- Closes two pump chambers side by side and ties the pump to its backbone. Fifteen a year.
- Datum: the sealing face, midway between chamber axes at (±32, 0). The body's outline is two 56 mm circles joined by a web 53 mm high.
- The body has O-rings in grooves; the outer one encloses 94 × 48 mm. Pressure reaches 2.3 bar.
- Plastic vane seals slide on the face day and night.
- On each chamber axis it holds a bearing sleeve, 14 mm outside and 4.4 mm long, with a 1.5 mm O-ring behind it, in 5.6 mm of depth.
- Six M3 screws: (±48.3, ±16.3) and (0, ±10.6). Two 3 mm dowels: (±53, 0).
- A 14 mm backbone tube passes at (0, 0). A level 3 × 22 mm spring pin crosses it 10.5 mm behind the face and carries 150 N along the tube.
- River water.

The face must stay flat under pressure and smooth under moving seals. I mill the cover from 6061-T6, hard-coat it, then lap the face to Ra 0.2. A plastic cover of this depth would bow more between its screws.

Seven millimetres takes the 5.6 mm sleeve bores and leaves 1.4 mm behind them. Elsewhere the back is pocketed to a 1.5 mm floor with 2 mm ribs, to save mass. The bores' edges stay sharp, because the seals pass over them.

At 2.3 bar the enclosed area gives at most 1.0 kN, or 170 N for each of six screws.

A bar 22 mm wide and 8 mm high rises to 14 mm behind the face and takes the spring pin. It has about 4 mm of metal each side of the tube, so 150 N bears on it with 6 MPa. Face, sleeve bores and dowel holes are cut in one set-up.

CAD program (build123d, mm):

```python
"""Pump cover. It carries the vanes' outer sleeves, and its lugs pin the station to the backbone."""

from math import cos, radians, sin
from build123d import *

ROW = 32
COLLAR_D = 56
WIDE_WEB = 26.5
WEB_R = 6
LEAD_IN = 0.4
M3_CLEAR = 3.4
SCREW_R = 23
SCREW_ANGLE = 45
CENTRE_SCREW = 10.6
TIE_SCREW = 13
END_SCREW = 11.5
DOWEL_D = 3
DOWEL_SLIP = 3.03
BRIDGE_DOWEL, COVER_DOWEL, END_DOWEL = 22, 53, (3.8, 6)
ARM_GAP = 22
BODY_T = 40
COVER_T = 7
BODY_AT = ARM_GAP / 2
COVER_AT = BODY_AT + BODY_T
BACK_AT = COVER_AT + COVER_T
CORNER = 3.2
COVER_WALL, COVER_FLOOR, COVER_RIB, COVER_BOSS_D = 1.3, 1.5, 2, 7  # the cover is pocketed from the back
SPINE_HOLE = 14.1
SPINE_PIN_AT = BACK_AT + 3.5
PIN_LUG_W, PIN_LUG_H = 8, 7  # on the cover
SEAT_D = 14
HUB_PIN_D = 3
HUB_PIN_L = 22
SLEEVE_DEPTH = 5.6
GALLERY_AT = 19.5
OVER = Rot(0, 180, 0)
ROWS = (Pos(ROW, 0), Pos(-ROW, 0) * Rot(0, 0, 180))  # x points outward on both
QUARTERS = (1, 1), (-1, 1), (-1, -1), (1, -1)
SCREW_SPOTS = [(sx * (ROW + SCREW_R * cos(radians(SCREW_ANGLE))), sy * SCREW_R * sin(radians(SCREW_ANGLE))) for sx, sy in QUARTERS]
CENTRE_SPOTS, TIE_SPOTS, END_SPOTS, GALLERY_SPOTS, BRIDGE_DOWELS = ([(0, y), (0, -y)] for y in (CENTRE_SCREW, TIE_SCREW, END_SCREW, GALLERY_AT, BRIDGE_DOWEL))
COVER_DOWELS, END_DOWELS = ([(x, y), (-x, -y)] for x, y in ((COVER_DOWEL, 0), END_DOWEL))


def collars(web):
    """The two collars and the web between them."""
    with BuildSketch() as outline:
        with Locations(*ROWS):
            Circle(COLLAR_D / 2)
        Rectangle(2 * ROW, 2 * web)
        fillet([v for v in outline.vertices() if abs(abs(v.Y) - web) < 1e-6], WEB_R)
    return outline.sketch


def discs(d, spots):
    with BuildSketch() as shapes:
        with Locations(*spots):
            Circle(d / 2)
    return shapes.sketch


def rim_bosses(d, *angles):
    """Screw bosses on both collars, tied to the wall."""
    with BuildSketch() as bosses:
        with Locations(*ROWS), Locations(*(Rot(0, 0, angle) * Pos(SCREW_R + d / 2, 0) for angle in angles)):
            SlotCenterToCenter(d, d)
    return bosses.sketch


def milled_pockets(wall, corner, kept):
    """All inside the collars' wall but what is kept, with the corners that a cutter leaves."""
    with BuildSketch() as hollow:
        offset(collars(WIDE_WEB), -wall)
        add(kept, mode=Mode.SUBTRACT)
    with BuildSketch() as pockets:
        for face in hollow.faces():
            add(Face(face.outer_wire().offset_2d(-corner).offset_2d(corner)))
    return pockets.sketch


def cover_pockets():
    with BuildSketch() as kept:
        add(discs(SEAT_D + 2 * COVER_FLOOR, [*ROWS, Pos()]))
        add(pin_lugs())
        SlotCenterToCenter(2 * CENTRE_SCREW, COVER_BOSS_D, rotation=90)
        Rectangle(COVER_RIB, COLLAR_D)
        Rectangle(2 * ROW + COLLAR_D, COVER_RIB)
        with Locations(*ROWS), Locations((COLLAR_D / 2, 0)):
            SlotCenterToCenter(2 * ROW + COLLAR_D - 2 * COVER_DOWEL, DOWEL_D + 2 * COVER_FLOOR)
        add(rim_bosses(COVER_BOSS_D, SCREW_ANGLE, -SCREW_ANGLE))
    return milled_pockets(COVER_WALL, CORNER, kept.sketch)


def pin_lugs():
    with BuildSketch() as bar:
        RectangleRounded(HUB_PIN_L, PIN_LUG_W, 1)
    return bar.sketch


with BuildPart() as cover:
    extrude(collars(WIDE_WEB), COVER_T)
    chamfer(cover.edges().group_by(Axis.Z)[-1], LEAD_IN)
    extrude(Plane.XY.offset(COVER_FLOOR) * cover_pockets(), COVER_T, dir=(0, 0, 1), mode=Mode.SUBTRACT)
    extrude(pin_lugs(), COVER_T + PIN_LUG_H)
    with Locations(*SCREW_SPOTS, *CENTRE_SPOTS):
        Hole(M3_CLEAR / 2)
    with Locations(*COVER_DOWELS):
        Hole(DOWEL_SLIP / 2)
    with Locations(OVER):
        CounterSinkHole(SPINE_HOLE / 2, SPINE_HOLE / 2 + LEAD_IN, counter_sink_angle=90)
        with Locations(*ROWS):  # their edges stay sharp for the seals; the lead-in is on the sleeve
            Hole(SEAT_D / 2, SLEEVE_DEPTH)
    with Locations(Pos(0, 0, SPINE_PIN_AT - COVER_AT) * Rot(0, 90, 0)):
        Cylinder(HUB_PIN_D / 2, HUB_PIN_L, mode=Mode.SUBTRACT)

result = cover.part
```
